- Closes one open end of the tubular bumper at the nose of an underwater vehicle, and keeps the sea out of the tube.
- Tube: stainless 316, 30 mm outside, 2 mm wall, cut square at the end. The whole bumper is polished after assembly.
- Pressure: 30 bar from outside at full depth, none inside.
- Ropes and hands slide over the end, so nothing may stand proud of the tube's outside or catch.
- Yearly need: 12.

A weld is the one joint here that stays tight for good, so the plug is stainless 316 like the tube, turned from bar.

A 25.6 mm spigot enters the 26 mm bore by 4 mm and centres the plug while it is tacked. Its 0.5 mm chamfer helps it start. The 30 mm head matches the tube's outside, so the seam can be welded all round and polished flush. A 1 mm chamfer takes the sharp edge off the end.

The sea pushes the plug onto the tube with 3 MPa x π x 15² = 2.1 kN, so the weld seals more than it carries. The head is 3 mm thick. Even without the spigot behind it, a disc over the 26 mm bore would see about 70 MPa, well under the steel's yield.

CAD program (build123d, mm):

```python
"""Bumper plug."""

import math
from build123d import *

BUMPER_D = 30
BUMPER_WALL = 2


def sin(angle):
    return math.sin(math.radians(angle))


def tan(angle):
    return math.tan(math.radians(angle))


def outline(*corners):
    """A face through corners (x, y). A third number chamfers the corner or, if negative, rounds it."""
    stops = []
    for before, corner, after in zip(corners[-1:] + corners[:-1], corners, corners[1:] + corners[:1]):
        here, size = Vector(*corner[:2]), corner[2] if len(corner) > 2 else 0
        back, on = (Vector(*before[:2]) - here).normalized(), (Vector(*after[:2]) - here).normalized()
        half = back.get_angle(on) / 2
        leg = size if size >= 0 else -size / tan(half)
        crown = here + (back + on).normalized() * (size - size / sin(half)) if size < 0 else None
        stops.append((here + back * leg, crown, here + on * leg))
    edges = []
    for (start, crown, end), following in zip(stops, stops[1:] + stops[:1]):
        if start != end:
            edges.append(Edge.make_three_point_arc(start, crown, end) if crown is not None else Edge.make_line(start, end))
        if end != following[0]:
            edges.append(Edge.make_line(end, following[0]))
    face = Face(Wire(edges))
    return face if face.normal_at().Z > 0 else -face


def half_section(*corners):
    """Corners (radius, z) of a round piece."""
    return Plane.XZ * outline(*corners)


r = BUMPER_D / 2
with BuildPart() as plug:
    revolve(half_section((0, -4), (r - BUMPER_WALL - 0.2, -4, 0.5), (r - BUMPER_WALL - 0.2, 0), (r, 0), (r, 3, 1), (0, 3)), Axis.Z)

result = plug.part
```
